This circuit board joins a drive socket on its top face to a host plug on its underside. Its copper layout is a separate task; this one covers outline, thickness and holes. 5,000 are needed a year.

Datum: the right-hand carrier screw; x runs left, y towards the host, in mm.

- Carrier: upright M3 screws at (0, 0) and (63, 0).
- Socket, at x 12.55 and 32.95: locating pegs, 1.1 diameter, at y −1.9; solder legs, 0.25 in x by 0.9 in y and 1.8 long, at y −4.3, soldered from below. Its mouth is at y −7.3; nothing may pass it.
- Plug, at x 5.325 and 44.925: locating pegs, 1.45 diameter, at y 14.9; solder anchors, 1.4 diameter, at y 11.7, reaching 1.0 above the underside and soldered from above. The host stops at y 16.9.
- Side walls: x −6 and 78.
- Pegs must hold the solder tails within 0.1 of their lands.
- Push: 60 N along y, 3.05 above the board and 2.0 below it.
- It carries 32 GT/s signals and is reflowed twice, lead-free.

Fast signals and two lead-free reflows call for a low-loss FR4 laminate, drilled, plated and routed to shape.

The thickness is 1.0 mm. The anchors then end level with the top face, where solder can reach them, and the socket's legs stand out 0.8 mm below for a fillet. The 60 N push acts over 3.05 + 1.0 + 2.0 = 6.05 mm, which is 363 N·mm. Even a strip only 20 mm wide sees about 109 MPa, well within the laminate's strength.

The outline is 76 x 24 mm with 2 mm corner radii. It is flush with the socket's mouth and ends 0.2 mm short of the host's stop.

Peg holes are 1.2 and 1.6 mm, so neither connector can shift more than 0.075 mm from centre. Anchor holes are 1.7 mm, which leaves 0.15 mm all round for solder. The flat legs get 0.6 x 1.3 mm slots, which take less solder than round holes. The carrier's M3 screws pass through 3.2 mm holes.

The model, in CadQuery:

```python
"""Board; its origin is the middle of the underside, x runs right and y towards the host.

The brief's datum, the right-hand carrier screw, is at (33, -4.7) here, and the brief's x runs the other way.
"""

import cadquery as cq

BOARD_L, BOARD_W, BOARD_T, BOARD_R = 76, 24, 1.0, 2
MOUNT_D, MOUNT_X, MOUNT_Y, MOUNT_SPAN = 3.2, 1.5, -4.7, 63  # M3 clearance
MOUNTS = [(MOUNT_X + side * MOUNT_SPAN / 2, MOUNT_Y) for side in (-1, 1)]
SOCKET_X, SOCKET_Y = 10.25, -BOARD_W / 2
END_X = 10.2
END_Y = 3
LEG_SLOT = (0.6, 1.3)
SOCKET_PEG_HOLE = 1.2
SOCKET_PEG_Y = 5.4
BAY_W, BAY_OFFSET = 69.85, 4.8  # SFF-8223: the plug's place on a 2.5-inch drive that is flush with the right end
PLUG_PROUD = 0.2  # the host's receptacle lands on the plug's face, ahead of the board's edge
PLUG_X, PLUG_Y = (BOARD_L - BAY_W) / 2 + BAY_OFFSET, BOARD_W / 2 + PLUG_PROUD
ANCHOR_X = 19.8
ANCHOR_Y = -5.2
PLUG_PEG_Y = -2
PLUG_PEG_HOLE = 1.6
ANCHOR_HOLE = 1.7
LEGS = [(SOCKET_X + side * END_X, SOCKET_Y + END_Y) for side in (-1, 1)]
SOCKET_PEGS = [(SOCKET_X + side * END_X, SOCKET_Y + SOCKET_PEG_Y) for side in (-1, 1)]
ANCHORS = [(PLUG_X + side * ANCHOR_X, PLUG_Y + ANCHOR_Y) for side in (-1, 1)]
PLUG_PEGS = [(PLUG_X + side * ANCHOR_X, PLUG_Y + PLUG_PEG_Y) for side in (-1, 1)]

board = (
    cq.Workplane("XY")
    .box(BOARD_L, BOARD_W, BOARD_T, centered=(True, True, False))
    .edges("|Z")
    .fillet(BOARD_R)
    .faces(">Z")
    .workplane(origin=(0, 0, 0))
    .pushPoints(LEGS)
    .slot2D(*LEG_SLOT[::-1], angle=90)
    .cutThruAll()
)
for places, d in ((MOUNTS, MOUNT_D), (SOCKET_PEGS, SOCKET_PEG_HOLE), (ANCHORS, ANCHOR_HOLE), (PLUG_PEGS, PLUG_PEG_HOLE)):
    board = board.faces(">Z").workplane(origin=(0, 0, 0)).pushPoints(places).hole(d)

result = board
```
